The legs of our drone unplug for transport. What's missing is the ring that locks a leg in its socket, turned by fingers, without tools, and safe against vibration.

Datum: the socket's end face, on the leg's axis, up positive. The socket's neck is 27.2 mm across and runs up to a 30 mm shoulder at +16. Two 3 mm pins stand out of it on opposite sides at +8 and reach 16.6 mm from the axis. The leg is a 22 mm tube with a flange, 27 mm across, that lies against the end face and ends at -3. Below the flange an O-ring of 22 x 2 mm sits on the tube; use it as the spring.

Landing loads go straight from the flange into the socket. The ring only carries the hanging leg, about 0.1 kg, and the odd tug. Mud and rain are normal. 10,000 a year.

This is a bayonet: two L-shaped slots pass over the pins, and a 60° turn locks them. I injection mould it in PA6-GF30, which is tough enough for slots through a thin wall.

The bore is 27.5 mm, so it turns freely on the neck. A lip at the bottom closes to 22.5 mm round the tube and lies 1.8 mm under the flange, which squeezes the 2 mm O-ring by 0.2 mm. That pressure holds the pins in pockets 0.3 mm deep at the end of the slots. Vibration can't turn the ring, because it must first be pushed up by 0.3 mm. The top stays 0.4 mm below the shoulder to allow this.

The outside is 33.2 mm across, flush with the pins' ends, which leaves a wall of about 2.8 mm. Two wings reach 26 mm from the axis and give fingers a lever. They are 4.6 mm thick and 10.4 mm high, with rounded corners.

The part in CadQuery (millimetres):

```python
"""Leg collar. Z runs up the leg's axis; the socket's end face, the brief's datum, lies at z = -48."""

from math import cos, radians, sin, tan
import cadquery as cq

STRUT_D = 22
NECK_R = 13.6
SOCKET_END = -32
STUD_Z = -40
TWIST, STUD_D, POCKET = 60, 3, 0.3  # bayonets of the legs
COLLAR_TOP, COLLAR_LIP, WING_TIP, WING_Z = SOCKET_END - POCKET - 0.1, -52.8, 26, -47


def outline(points, depth, growth=0):
    """A wire at y = -depth through counterclockwise corners (x, z) or (x, z, radius), the first one sharp, set out by growth."""
    flat = [cq.Vector(p[0], p[1]) for p in points]
    up = cq.Vector(0, 0, 1)
    wire = cq.Workplane("XZ", origin=(0, -depth, 0))
    for k, here in enumerate(flat):
        a = (here - flat[k - 1]).normalized()
        b = (flat[(k + 1) % len(flat)] - here).normalized()
        tip = here + (a + b).cross(up) * (growth / (1 + a.dot(b)))
        if k == 0:
            wire = wire.moveTo(tip.x, tip.y)
        elif len(points[k]) > 2:
            half = a.getAngle(b) / 2
            r = points[k][2] + (growth if a.cross(b).z > 0 else -growth)
            start, end = tip - a * (r * tan(half)), tip + b * (r * tan(half))
            middle = tip + (b - a).normalized() * (r / cos(half) - r)
            wire = wire.lineTo(start.x, start.y).threePointArc((middle.x, middle.y), (end.x, end.y))
        else:
            wire = wire.lineTo(tip.x, tip.y)
    return wire.close().val()


def turned(profile):
    """A profile of (radius, height) revolved about Z."""
    return cq.Workplane("XZ").polyline(profile).close().revolve(360, (0, 0, 0), (0, 1, 0))


def bayonet(inner, outer, stud_z, rim_z, twist, pocket):
    """Two L-shaped slots through a ring's wall, about +Y and -Y and open at its upper rim; the locked pins lie in pockets behind a ramp."""
    half, r = radians(twist / 2), STUD_D / 2
    far, near = outer * sin(half) + r * cos(half), inner * sin(half) - r * cos(half) - 0.4
    floor, ledge = stud_z - r - 0.1 - pocket, stud_z + r
    ramp = [(0, ledge - pocket), (-near - 0.3, ledge - pocket), (-near - 0.7, ledge)]
    points = [
        (far, rim_z + 1),
        (near, rim_z + 1),
        (near, ledge, 1),
        *ramp,
        (-far, ledge, 0.5),
        (-far, floor, 0.5),
        (far, floor, 0.5),
    ]
    y0, y1 = 0.7 * inner * cos(half), outer + 1
    growth = (y1 - y0) * tan(radians(0.5))
    slot = cq.Workplane(obj=cq.Solid.makeLoft([outline(points, y0), outline(points, y1, growth)], True))
    return slot, slot.rotate((0, 0, 0), (0, 0, 1), 180)


def wing_section(y, inset):
    return (
        cq.Sketch()
        .rect(4.6 - 2 * inset, 10.4 - 2 * inset)
        .vertices()
        .fillet(1.6 - inset)
        .moved(cq.Location(cq.Vector(0, 0, y)))
    )


top, bottom, bore, r = COLLAR_TOP, COLLAR_LIP - 2, NECK_R + 0.15, 16.6

body = (
    turned([(0, bottom), (r - 2.5, bottom), (r, bottom + 4), (r, top), (0, top)])
    .edges(cq.selectors.NearestToPointSelector((0, 0, bottom + 4)))
    .fillet(2)
)

# finger wings
wing = (
    cq.Workplane("XZ", origin=(0, 0, WING_Z))
    .placeSketch(wing_section(12, 0), wing_section(WING_TIP - 1, 0.3), wing_section(WING_TIP, 1))
    .loft(ruled=True)
)
body = body.union(wing).union(wing.rotate((0, 0, 0), (0, 0, 1), 180))

collar_room = turned(
    [
        (0, bottom),
        (STRUT_D / 2 + 0.25, bottom),
        (STRUT_D / 2 + 0.3, COLLAR_LIP),
        (bore, COLLAR_LIP),
        (bore + 0.2, top),
        (0, top),
    ]
)
body = body.cut(collar_room)

for slot in bayonet(bore, r, STUD_Z, top, TWIST, POCKET):
    body = body.cut(slot)

result = body
```
